Under each plate tray of a two-tray rotor, two stiffeners run across the width and carry the tray's long edges; 1,200 a year in all. Measure heights from the underside of the tray's floor and widths from its centreline.

Two lengthwise ribs, 3 mm thick and 14 mm deep, stand at 26 mm either side. They go in after this piece, from below, and have notches 3.2 mm wide and 4.1 mm deep in their top edges where it crosses. At full speed each end of this piece takes at most about 230 N downward, some 15 mm outboard of those ribs.

The tray is 2 mm 304 sheet. Its side walls run from 45.3 to 47.3 mm, with folds of 4 mm outer radius. Slots in the folds are 3.2 mm wide, start at 43 mm and reach 4.6 mm up. A plate 85.48 mm wide, with a base flange 2.41 mm high, has to be located between the ends with 0.3 to 0.4 mm of play a side.

Each end is a short cantilever: 230 N at 15 mm is about 3.5 N m. The bending peaks at the lengthwise ribs, where the lap leaves only 4 mm of the 8 mm depth. A strip 3 mm thick and 4 mm deep, welded to the floor and working with some 50 mm of its width, has a section modulus of about 31 mm³, so roughly 110 MPa. That is about half of 304's yield of some 210 MPa, so it holds.

I laser-cut it from 304 sheet, which matches the tray for welding. The lengthwise ribs come from below, so the laps are in the lower edge: 3.2 mm wide, leaving the top 4 mm to run through the notches.

The belly slopes up at 35° to the fold. Each end passes through its slot and stands 8 mm above the floor inside the tray. The locating faces are 86.2 mm apart, which gives the plate 0.36 mm a side. They stay upright for 4.5 mm, past the plate's flange, then lean outward as a lead-in. Their backs touch the side walls.

CAD program (OpenSCAD, mm):

```openscad
// Cross rib. Lying flat, with the laps for the long ribs in its lower edge.

$fn = 96;

NEST_W = 86.2;
FLAT_MARGIN = 0.2;
SHEET = 2;
BEND_R = 2;
FOLD_R = BEND_R + SHEET;
RIB_T = 3;
RIB_PLAY = 0.1;
RIB_R = 15;
LAP = 4;
LONG_PITCH = 52;
CROSS_DEPTH = 8;
CROSS_SLOPE = 35;
// the ribs' ends rise through the folds as horns with a lead-in
HORN_H = 8;
HORN_FACE = 4.5;
SHOULDER_H = 0.5;

// Points on an arc about centre, from angle a to angle b.
function arc(centre, radius, a, b, steps = 24) =
    [for (i = [0 : steps]) let (t = a + (b - a) * i / steps)
        centre + radius * [cos(t), sin(t)]];

// From the underside of the floor. Each end fills its slot, hangs below the fold by nose,
// and has a horn that the wall is set against.
module rib_outline(nest, depth, slope, nose) {
    wall = nest / 2 + FLAT_MARGIN + BEND_R;
    edge = nest / 2 + FLAT_MARGIN + FOLD_R;
    chin = [edge, FOLD_R - nose - FOLD_R * tan((90 - slope) / 2)];
    belly = [edge - (chin[1] + depth) / tan(slope), -depth];

    half = concat(
        arc(belly + [-RIB_R * tan(slope / 2), RIB_R], RIB_R, -90, slope - 90),
        arc([edge - FOLD_R, FOLD_R - nose], FOLD_R, slope - 90, 0),
        [
            [edge, FOLD_R + SHOULDER_H],
            [wall, FOLD_R + SHOULDER_H],
            [wall, SHEET + HORN_H],
            [nest / 2, SHEET + HORN_FACE],
            [nest / 2, 0]
        ]
    );
    polygon(concat(half, [for (i = [len(half) - 1 : -1 : 0]) [-half[i][0], half[i][1]]]));
}

module rib() {
    slot_w = RIB_T + 2 * RIB_PLAY;
    linear_extrude(height = RIB_T, center = true)
        difference() {
            rib_outline(NEST_W, CROSS_DEPTH, CROSS_SLOPE, 0);
            for (x = [-LONG_PITCH / 2, LONG_PITCH / 2])
                translate([x - slot_w / 2, -LAP - CROSS_DEPTH])
                    square([slot_w, CROSS_DEPTH]);
        }
}

rib();
```
